- Role: carries a measuring wheel at one end and a light rotor at the other; up to 10,000 rpm, both ways.
- Datum: the outer bearing's outer face, z = 0, toward the wheel positive; mm.
- Bearings: two 5 x 11 x 5, at z = -5 to 0 and -14.5 to -9.5.
- Rotor: hub bore 4.46 and 3 deep, its floor at z = -20; it must not slip.
- Wheel: bore 6.22 at z = 2.1, narrowing to 5.9 at z = 18; then a seat of 30° a side down to 5.1, a throat to z = 20.7, and a 5.6 chamber behind. Slots 2.2 wide run from its end to z = 10.9.
- The wheel is driven by a 2 x 10 spring pin and held by a 3 x 1.5 O-ring in the chamber.
- Loads: 10 N sideways at z = 31; up to 50 N along the axis when the wheel is changed.
- Indoor workshops, with dust and oily hands; 20,000 a year.

Bending peaks in the outer bearing: 10 × 33.6 = 336 N·mm, or 28 MPa in a 4.98 mm journal. At the pin's hole the nominal stress is about the same; even tripled at the hole's edge it is 83 MPa. Stainless 303 yields above 200 MPa, resists rust and turns freely, so the shaft is turned from 6 mm ground bar.

The journal slides through both bearings and is bonded in the outer one, and the 6 mm shoulder at z = 0 takes thrust inward. A groove 3.2 mm across takes a standard E-clip 0.2 mm behind the inner bearing, as a stop if the outer one slips.

Toward the wheel, the shaft tapers from 6 to 5.8 mm and keeps about 0.1 mm of play in the bore. It then meets the wheel's seat on a matching cone. The 5 mm neck has a groove 3 mm across and 2.4 mm wide, where the O-ring has room to spread while the throat squeezes it.

The 4.5 mm stub at the other end is knurled for the rotor. The program draws it plain; the knurl must stand 0.1 mm proud of it. A centre hole there supports the bar in turning.

CAD program (FreeCAD, mm):

```python
"""Shaft, with its rotor end at z = 0 and the brief's datum at z = 20.

The constants give heights in the whole tachometer, where that datum is at 176.
"""

import FreeCAD as App
import Part
from FreeCAD import Vector
from math import radians, tan

SLEEVE_Z = 161.5
BEARING_BORE = 5
BEARING_W = 5
BEARING_Z = (SLEEVE_Z, 171)
JOURNAL = BEARING_BORE - 0.02
SHAFT_D, SHAFT_Z, SHAFT_TIP = 6, 156, 200
SHOULDER_Z = BEARING_Z[1] + BEARING_W
NECK_D, NECK_Z, CONE = 5, 194.8, tan(radians(30))  # the wheel seats on the cone under the shaft's neck
TAPER_Z, TAPER_D = 184, 5.8  # up to the cone, the shaft follows the draft of the wheel's bore with 0.1 of play
END_CHAMFER, TIP_CHAMFER, CENTRE_HOLE = 0.3, 0.6, 1.2
CLIP_GROOVE, CLIP_W, CLIP_T, END_PLAY = 3.2, 0.65, 0.6, 0.2  # DIN 6799
CLIP_Z = SLEEVE_Z - END_PLAY - CLIP_T
PIN_D = 2
PIN_Z = 181.6
O_RING, O_RING_W, O_RING_Z = (3, 1.5), 2.4, 197.8  # 80 Shore A; it snaps through the wheel's throat and keeps the wheel on the cone
O_RING_TOP = O_RING_Z + O_RING[1] / 2
STUB = (4.5, 3.3)


def cone_z(d):
    """Where the wheel's conical seat is d across."""
    return NECK_Z - (d - NECK_D) / 2 / CONE


(stub, step), shoulder, tip = STUB, SHOULDER_Z - SHAFT_Z, SHAFT_TIP - SHAFT_Z
profile = [
    (0, CENTRE_HOLE),
    (2 * CENTRE_HOLE * tan(radians(30)), 0),
    (stub - 2 * END_CHAMFER, 0),
    (stub, END_CHAMFER),
    (stub, step),
    (JOURNAL, step + (JOURNAL - stub) / 2),
    (JOURNAL, shoulder),
    (SHAFT_D, shoulder),
    (SHAFT_D, TAPER_Z - SHAFT_Z),
    (TAPER_D, cone_z(TAPER_D) - SHAFT_Z),
    (NECK_D, cone_z(NECK_D) - SHAFT_Z),
    (NECK_D, tip - TIP_CHAMFER),
    (NECK_D - 2 * TIP_CHAMFER, tip),
    (0, tip),
]
points = [Vector(d / 2, 0, z) for d, z in profile]
shaft = Part.Face(Part.makePolygon(points + points[:1])).revolve(Vector(0, 0, 0), Vector(0, 0, 1), 360)

for floor, width, top in ((CLIP_GROOVE, CLIP_W, CLIP_Z + CLIP_T), (O_RING[0], O_RING_W, O_RING_TOP)):
    base = Vector(0, 0, top - width - SHAFT_Z)
    groove = Part.makeCylinder((SHAFT_D + 1) / 2, width, base).cut(Part.makeCylinder(floor / 2, width, base))
    shaft = shaft.cut(groove)

pin_hole = Part.makeCylinder(PIN_D / 2, 2 * SHAFT_D, Vector(0, -SHAFT_D, PIN_Z - SHAFT_Z), Vector(0, 1, 0))
result = shaft.cut(pin_hole)
Part.show(result)
```
